- This part backs the rubber safety edge round the front end of a floor carrier and takes its knocks.
- Datum: floor level below the carrier's centre; x across, y negative to the front.
- Safety edge: 45 high, glued on from z 54 to 99, its back at x ±278 and y -388, with corners of 153 radius. Its lead enters at x -278, y -228, z 76.5.
- End caps close the edge at both sides: M4 screws at y -206, z 63.5 and 89.5.
- Frame: bulkhead face at y -190; three 4 mm stays meet the front from behind at x -85, 0 and 85, each with a tab at z 61 to 81.
- Two floor lamps, 14 high, sit on the corners at z 45, 33° round from the front. Each has one M4 screw and a lead.
- A cover starts at z 100.
- Load: 1,500 N head-on between two stays.
- 150 a year.

Between stays the span is 85 mm. Taken as simply supported, 1,500 N gives 32 N m, and a 65 × 4 strip bends at 184 MPa, under the 235 of S235.

The height of 65, from z 35 to 100, holds the safety edge and the lamps below it, and stops at the cover. One laser-cut strip is rolled at both corners to 149 inside radius, so the glued edge lies on a continuous face with no joint.

Tabs 20 high at the ends enter the bulkhead, and three slots take the stays' tabs; both set the rail before it is welded. The M4 holes for caps and lamps are tapped in the 4 mm wall. Each lamp's lead has a 5.5 mm hole 12 mm to the inner side of its screw, and the safety edge's lead one of 6.5.

The lower edge stays within reach of hands, so it is broken on a grinder; a router can't hold the rolled shape.

CAD program (FreeCAD, mm):

```python
"""Front rail. With holes for the floor lamps; their leads come in beside the screws, toward the rail's middle."""

import math

import FreeCAD as App
import Part
from FreeCAD import Vector

BODY_W = 560
BODY_L = 780
CORNER_R = 155
SEAM_Y = 190  # the bulkhead's face, where the rail ends
GAP = 1  # from the bulkhead's face to an end cap
BUMPER_Z0 = 54
BUMPER_Z1 = 99
CAP_L = 30
CAP_SCREW = 13
LAMP_ANGLE = 33
LAMP_Z = 45
WEB_T = 4
SLOT_PLAY = 0.4
SHORT_TAB = 20
TAB_L = 3.5
RAIL_GROW, RAIL_T, RAIL_Z0, RAIL_Z1 = -2, 4, 35, 100
STAY_X = (-85, 0, 85)
STAY_TIP = (50, 92)
EDGE_LEAD_Y, LAMP_LEAD = 228, 12
HALF_W, HALF_L = BODY_W / 2, BODY_L / 2
RAIL_X, CORNER_X, CORNER_Y = HALF_W + RAIL_GROW, HALF_W - CORNER_R, CORNER_R - HALF_L
BUMPER_Z, CAP_Y = (BUMPER_Z0 + BUMPER_Z1) / 2, SEAM_Y + GAP + CAP_L / 2
RAIL_Z, STAY_Z = (RAIL_Z0 + RAIL_Z1) / 2, sum(STAY_TIP) / 2


def on_rail(side):
    """On the bumper rail's corner where a floor lamp sits, z pointing out."""
    corner = App.Placement(Vector(side * CORNER_X, CORNER_Y, LAMP_Z), App.Rotation(Vector(0, 0, 1), side * LAMP_ANGLE))
    return corner * App.Placement(Vector(0, -CORNER_R - RAIL_GROW, 0), App.Rotation(Vector(1, 0, 0), 90))


def on_end(x, y, z):
    """On one of the rail's straight ends, z pointing along x."""
    return App.Placement(Vector(x, y, z), App.Rotation(Vector(0, 1, 0), 90))


EDGE_LEAD = on_end(-RAIL_X, -EDGE_LEAD_Y, BUMPER_Z)


def through(shape, places, d, reach=8):
    """Holes through the wall that lies at each place."""
    hole = Part.makeCylinder(d / 2, 2 * reach, Vector(0, 0, -reach))
    return shape.cut([hole.transformed(p.toMatrix()) for p in places])


def rail_line(radius):
    """One face of the rail seen from above, from the left end round to the right, with this radius at its corners."""
    x, y = CORNER_X + radius, CORNER_Y - radius
    mid = radius * math.sqrt(0.5)
    a = Vector(-x, -SEAM_Y, RAIL_Z0)
    b = Vector(-x, CORNER_Y, RAIL_Z0)
    bc = Vector(-CORNER_X - mid, CORNER_Y - mid, RAIL_Z0)
    c = Vector(-CORNER_X, y, RAIL_Z0)
    d = Vector(CORNER_X, y, RAIL_Z0)
    de = Vector(CORNER_X + mid, CORNER_Y - mid, RAIL_Z0)
    e = Vector(x, CORNER_Y, RAIL_Z0)
    f = Vector(x, -SEAM_Y, RAIL_Z0)
    return [
        Part.LineSegment(a, b).toShape(),
        Part.Arc(b, bc, c).toShape(),
        Part.LineSegment(c, d).toShape(),
        Part.Arc(d, de, e).toShape(),
        Part.LineSegment(e, f).toShape(),
    ]


def make_rear_rail():
    y = -HALF_L - RAIL_GROW
    outer = rail_line(CORNER_R + RAIL_GROW)
    inner = rail_line(CORNER_R + RAIL_GROW - RAIL_T)
    left, right = [
        Part.LineSegment(Vector(side * RAIL_X, -SEAM_Y, RAIL_Z0), Vector(side * (RAIL_X - RAIL_T), -SEAM_Y, RAIL_Z0)).toShape()
        for side in (-1, 1)
    ]
    outline = Part.Face(Part.Wire(outer + [right] + inner[::-1] + [left]))
    rail = outline.extrude(Vector(0, 0, RAIL_Z1 - RAIL_Z0))

    tabs = [
        Part.makeBox(RAIL_T, 2 * TAB_L, SHORT_TAB, Vector(x, -SEAM_Y - TAB_L, RAIL_Z - SHORT_TAB / 2))
        for x in (-RAIL_X, RAIL_X - RAIL_T)
    ]
    rail = rail.fuse(tabs).removeSplitter()

    slot_w, slot_h = WEB_T + SLOT_PLAY, SHORT_TAB + SLOT_PLAY
    rail = rail.cut([
        Part.makeBox(slot_w, 3 * RAIL_T, slot_h, Vector(x - slot_w / 2, y - 1.5 * RAIL_T, STAY_Z - slot_h / 2))
        for x in STAY_X
    ])
    rail = through(rail, [EDGE_LEAD], 6.5)
    for side in (-1, 1):
        rail = through(rail, [on_end(side * RAIL_X, -CAP_Y, BUMPER_Z + z) for z in (-CAP_SCREW, CAP_SCREW)], 4)
    return rail


part = make_rear_rail()
for side in (-1, 1):
    part = through(part, [on_rail(side)], 4)
    part = through(part, [on_rail(side) * App.Placement(Vector(-side * LAMP_LEAD, 0, 0), App.Rotation())], 5.5)

result = part
Part.show(result)
```
